We want a thrust washer for a captive vise screw. It sits on the screw's 8 mm journal, between the aluminium wall of the fixed jaw, which has an 8.2 mm bore, and a circlip. The wall's face is as cast: from an upright line through the bore's centre it falls away at 1° to either side. From wall to circlip groove there is 1.3 mm, and some play must remain so that the screw turns freely.

The load is small, only the drag of the sliding jaw as it opens. At assembly the washer is slid along the screw from its free end, over a guide rail whose top lies 5.8 mm below the screw's axis. It sees indoor air and a little oil. Annual quantity: 50,000.

A standard M8 washer is 16 mm across. Its 8 mm radius would foul the rail 5.8 mm below the axis, so this one is made specially. At 11.5 mm across it just passes, and it still covers a ring more than 1.6 mm wide round the bore.

It is pierced and blanked in one stroke from DC01 strip, then zinc-plated. The hole is 8.2 mm, free on the journal. A thickness of 1 mm leaves 0.3 mm of play before the groove, and is ample for a load that is only sliding drag.

The model, in CadQuery:

```python
"""Washer."""

import cadquery as cq

BORE_D = 8.2
WASHER_D, WASHER_T = 11.5, 1

result = (
    cq.Workplane("XY")
    .circle(WASHER_D / 2)
    .circle(BORE_D / 2)
    .extrude(WASHER_T)
)
```
